Two hinged wooden halves of a shoe stretcher are forced apart by this part, which a 5 mm turned journal carries forward by 17.5 mm while it turns inside it. Measured from the part's rear face, where a 10 mm washer pushes with 350 N, the journal leaves 24.3 mm of length to a second washer that draws the part back. Each half has a groove 14.8 mm wide with 3 mm corners, whose ramp, when closed, stands 9.5 mm from the axis at 24 mm forward, at 18° to it; at full travel the half must have moved out 5.5 mm there and its ramp has turned to 14.4°. Each ramp presses back with 253 N, and the yearly need is 30,000.

The ramps change angle as they open, so a flat flank would ride on one edge and dent the wood. I crown each flank to a 280 mm radius: its slope runs from about 18° at the nose to 14° at the widest point, and matches the ramp at both ends of travel. The width grows from 19 mm at the nose to 30 mm, 5 mm from the rear, which gives the 5.5 mm on each side.

Die-cast zinc gives this shape without machining the flanks. The mould parts at the widest line, with 1° of draft toward both ends. Two tapered pockets, 19 mm deep from the rear, even out the walls and start just outside the washer.

The body is 14 mm thick with rounded ends, to slide in the groove, and 24 mm long, which leaves 0.3 mm of end play. The cored hole is drilled to 5.2 mm, for a true running fit.

The model, in CadQuery:

```python
"""Wedge."""

import math

import cadquery as cq

POCKET_R = 3
GROOVE_PLAY = 0.4
WEDGE_L, WEDGE_W, WEDGE_T, WEDGE_WIDEST, NOSE_W = 24, 30, 14, 5, 19
CROWN_R, WEDGE_EDGE, WEDGE_BORE, DRAFT = 280, 0.8, 5.2, 1
WEDGE_POCKET = [(0, 8.5, 6.5, 6.5), (19, 7, 2.5, 5)]  # mouth and floor: depth, place, width and height


def wedge_casting():
    """The origin is the rear face."""
    rear = WEDGE_W / 2 - WEDGE_EDGE / 2
    wedge = (
        cq.Workplane("XZ")
        .moveTo(-rear, 0)
        .lineTo(rear, 0)
        .lineTo(WEDGE_W / 2, -WEDGE_WIDEST)
        .radiusArc((NOSE_W / 2, -WEDGE_L), CROWN_R)
        .lineTo(-NOSE_W / 2, -WEDGE_L)
        .radiusArc((-WEDGE_W / 2, -WEDGE_WIDEST), CROWN_R)
        .close()
        .extrude(WEDGE_T, both=True)
    )

    # draft toward both ends
    wide = WEDGE_T / 2
    narrow = wide - WEDGE_L * math.tan(math.radians(DRAFT))
    drafted = (
        cq.Workplane("YZ", origin=(0, 0, -WEDGE_WIDEST))
        .polyline([
            (wide, 0), (narrow, WEDGE_L), (-narrow, WEDGE_L),
            (-wide, 0), (-narrow, -WEDGE_L), (narrow, -WEDGE_L),
        ])
        .close()
        .extrude(WEDGE_W, both=True)
    )
    wedge = wedge.intersect(drafted)
    wedge = wedge.edges().filter(lambda e: e.BoundingBox().zlen > 1).fillet(WEDGE_EDGE)

    # the ends are rounded like the groove's
    rounded = (
        cq.Workplane("XY", origin=(0, 0, -WEDGE_L / 2))
        .box(2 * WEDGE_W, WEDGE_T + GROOVE_PLAY, WEDGE_L)
        .edges("|X")
        .fillet(POCKET_R)
    )
    wedge = wedge.intersect(rounded)

    for side in (1, -1):
        sections = [
            cq.Sketch()
            .rect(width, height)
            .vertices()
            .fillet(WEDGE_EDGE)
            .moved(cq.Location((side * at, 0, -depth)))
            for depth, at, width, height in WEDGE_POCKET
        ]
        wedge = wedge.cut(cq.Workplane("XY").placeSketch(*sections).loft())
    return wedge


result = wedge_casting().copyWorkplane(cq.Workplane("XY")).hole(WEDGE_BORE)
```
